At the heart of a robot's wrist two axes cross: pitch, and the suction cup's own roll. This piece joins them. Two a year.

Datum: the crossing point.
- Cup spindle, 8 mm, in two bearings of 8 x 16 x 5 mm. Its shoulder stands 12.5 mm ahead; a hose union starts 15.1 mm behind.
- Two hardened pins, 5 x 30 mm, on the pitch axis, from 6 to 36 mm either side. Gear sleeves turn on them, starting at 12.6 mm.
- Mitre gears begin some 13 mm away, ahead and on both sides.
- Pitch must end at ±90° from straight ahead against one fixed post: 10 mm in diameter, parallel to the pitch axis, 26 mm behind it. The post reaches from the right fork plate to 8 mm right of the middle.

Peak pitch torque is 5 N m. The cube adds 1.2 N m across the spindle.

Two bearing seats and a pair of pin holes must stay square and in line, so I mill the piece from one 6061 block in two set-ups and ream the pin holes through in one pass.

The body is 21 x 25 mm and 27.5 mm long, which keeps it inside the gears. The bearing seats lie flush with its ends, 22.5 mm apart between their middles, so the cube's 1.2 N m loads each with about 53 N. A 9 mm bore clears the spindle. The pins are pressed in and held over 6.5 mm a side, and stop short of the bore.

Two wings, above and below, reach 29 mm out. Their rear faces lie 5 mm ahead of the pitch axis, the post's own radius, so each lands flat on it at exactly 90°. Their tips narrow to 6 mm on the post's side. At 5 N m the post pushes with 5 / 0.026 = 190 N, which bends the 7.5 mm thick root by only about 13 MPa.

The model, in FreeCAD:

```python
"""Wrist cross."""

import math

import FreeCAD as App
import Part
from FreeCAD import Vector

BEARINGS = {"6802": (15, 24, 5), "6801": (12, 21, 5), "688": (8, 16, 5), "625": (5, 16, 5), "6806": (30, 42, 7), "6000": (10, 26, 8), "F6800": (10, 19, 5)}
SEAT_GRIP = 0.01
WING_REACH, WING_TIP, WRIST_STOP = 29, 6, (26, 10, 20)  # the cross's wings meet a post at both ends of the pitch: its place behind the axis, diameter and length
CROSS_HALF = 12.5
CROSS_BACK = 15
CROSS_BORE = 9
CROSS_PIN = (5, 30)
Y = Vector(0, 1, 0)
Z = Vector(0, 0, 1)


def outline(corners, radius):
    """A face through corners, each rounded by radius, or by its own third number."""
    points = [Vector(c[0], c[1], 0) for c in corners]
    arcs = []
    for i, c in enumerate(corners):
        r = c[2] if len(c) > 2 else radius
        p = points[i]
        back = (points[i - 1] - p).normalize()
        ahead = (points[(i + 1) % len(points)] - p).normalize()
        half_angle = back.getAngle(ahead) / 2
        reach = r / math.tan(half_angle)
        middle = (back + ahead).normalize() * (r / math.sin(half_angle) - r)
        arcs.append((p + back * reach, p + middle, p + ahead * reach))
    edges = []
    for i, (start, middle, end) in enumerate(arcs):
        edges.append(Part.Arc(start, middle, end).toShape())
        edges.append(Part.LineSegment(end, arcs[(i + 1) % len(arcs)][0]).toShape())
    return Part.Face(Part.Wire(edges))


def seat_of(bearing):
    """Diameter and depth of a bearing's seat."""
    return BEARINGS[bearing][1] - SEAT_GRIP, BEARINGS[bearing][2]


def cross_outline():
    return outline([(x * 10.5, y * CROSS_HALF) for x, y in ((-1, -1), (1, -1), (1, 1), (-1, 1))], 2)


WING_Z = WRIST_STOP[1] / 2


def wing_outline():
    half = [(WING_REACH, -CROSS_HALF, 1), (WING_REACH, WING_TIP - CROSS_HALF), (10.5, CROSS_HALF)]
    return outline(half + [(-x, *rest) for x, *rest in half[::-1]], 2)


d, width = seat_of("688")
# the cup's axis is z, the pitch axis y
cross = cross_outline().translated(Z * -CROSS_BACK).extrude(Z * (CROSS_BACK + CROSS_HALF))
wings = wing_outline().translated(Z * WING_Z).extrude(Z * (CROSS_HALF - WING_Z))
cross = cross.fuse(wings).removeSplitter()
cross = cross.cut(Part.makeCylinder(CROSS_BORE / 2, CROSS_BACK + CROSS_HALF, Z * -CROSS_BACK, Z))
for z, way in ((CROSS_HALF, Z * -1), (-CROSS_BACK, Z)):
    cross = cross.cut(Part.makeCylinder(d / 2, width, Z * z, way))
    cross = cross.cut(Part.makeCylinder(round(d - 3) / 2, width + 0.5, Z * z, way))
for side in (-1, 1):
    cross = cross.cut(Part.makeCylinder((CROSS_PIN[0] - 2 * SEAT_GRIP) / 2, CROSS_HALF, Vector(0, 0, 0), Y * side))

result = cross.removeSplitter()
Part.show(result)
```
